Between a motor's pinion and the input wheel of a robot's wrist joint lies a gap that one free-running gear has to bridge. Pinion and wheel have 30 and 60 teeth of module 2, 20 degrees, no shift, with their axes 125 and 155 mm from the gear's own, on opposite sides. It turns on two 6204 bearings, 20 × 47 × 14 mm, pushed together on a fixed post. From the face of the bearing nearest the post's foot, the wheel's teeth lie between 16 and 28 mm. The foot is 40 mm in diameter and ends 2 mm behind that face. Each mesh carries up to 600 N, reversing, in oil. We build 800 robots a year, with one such gear in each.

Both distances give the same answer: 125 − 30 = 95 teeth, and 155 − 60 = 95. The ratio between motor and wheel is not changed by it.

The teeth sit at one end of the bearings, from 16 to 28 mm, so the gear is a 12 mm disc with a 62 mm hub reaching back over the first bearing. Both bearings press into one bore of 46.98 mm, finished in one setting, which keeps the teeth true to the axis. At the foot's side a 3 mm lip with a 42 mm bore stops the outer ring, and it passes the 40 mm foot with 1 mm all round. Spur teeth give no end thrust, so the press fit and the lip hold the gear in place.

Each tooth is loaded on both flanks in every turn. I use 16MnCr5, turned, hobbed, case-hardened, then ground in teeth and bore.

The part in FreeCAD (millimetres):

```python
"""Idler gear."""

import math
import FreeCAD as App
import Part
from FreeCAD import Vector

LEAD_IN = 0.5
TIGHT = 0.02
MODULE, TEETH, WIDTH, BACKLASH = 2, 95, 12, 0.08
IDLER_BEARING = (20, 47, 14)
HUB_D, HUB_BORE = 62, 42
BOTTOM, START = -3, 16  # the hub's lower end, and where the teeth start
TOP = START + WIDTH


def polar(radius, angle):
    return Vector(radius * math.cos(math.radians(angle)), radius * math.sin(math.radians(angle)), 0)


def toothed():
    """The outline of involute teeth of 20 degrees, with a tooth on +x."""
    pressure, pitch = math.radians(20), MODULE * TEETH / 2
    base, root, tip = pitch * math.cos(pressure), pitch - 1.25 * MODULE, tip_r + 0.1
    thick = MODULE * math.pi / 2 - BACKLASH

    def flank(r, tooth, side):
        roll = math.acos(base / r)
        return polar(r, 360 * tooth / TEETH + side * math.degrees(thick / (2 * pitch) + math.tan(pressure) - pressure - math.tan(roll) + roll))

    middle, edges = (root + tip) / 2, []
    for k in range(TEETH):
        edges += [
            Part.Arc(flank(root, k, -1), flank(middle, k, -1), flank(tip, k, -1)).toShape(),
            Part.LineSegment(flank(tip, k, -1), flank(tip, k, 1)).toShape(),
            Part.Arc(flank(tip, k, 1), flank(middle, k, 1), flank(root, k, 1)).toShape(),
            Part.LineSegment(flank(root, k, 1), flank(root, k + 1, -1)).toShape(),
        ]
    return Part.Wire(edges)


tip_r = MODULE * (TEETH + 2) / 2
hub_r, bore_r = HUB_D / 2, HUB_BORE / 2
seat_r = (IDLER_BEARING[1] - TIGHT) / 2

# The turned blank: radius and level, its sharp edges chamfered
profile = [
    (hub_r - LEAD_IN, BOTTOM), (hub_r, BOTTOM + LEAD_IN), (hub_r, START),
    (tip_r - LEAD_IN, START), (tip_r, START + LEAD_IN), (tip_r, TOP - LEAD_IN), (tip_r - LEAD_IN, TOP),
    (seat_r + LEAD_IN, TOP), (seat_r, TOP - LEAD_IN), (seat_r, 0),
    (bore_r + LEAD_IN, 0), (bore_r, -LEAD_IN), (bore_r, BOTTOM + LEAD_IN), (bore_r + LEAD_IN, BOTTOM),
]
# Drawn on -x, where a gap between two teeth takes the seam away
points = [Vector(-r, 0, z) for r, z in profile]
blank = Part.Face(Part.makePolygon(points + points[:1])).revolve(Vector(0, 0, 0), Vector(0, 0, 1), 360)

# The hub lies well inside the roots, so the teeth's outline can run past both ends
teeth = Part.Face(toothed()).extrude(Vector(0, 0, TOP - BOTTOM + 2))
teeth.translate(Vector(0, 0, BOTTOM - 1))

result = blank.common(teeth)
Part.show(result)
```
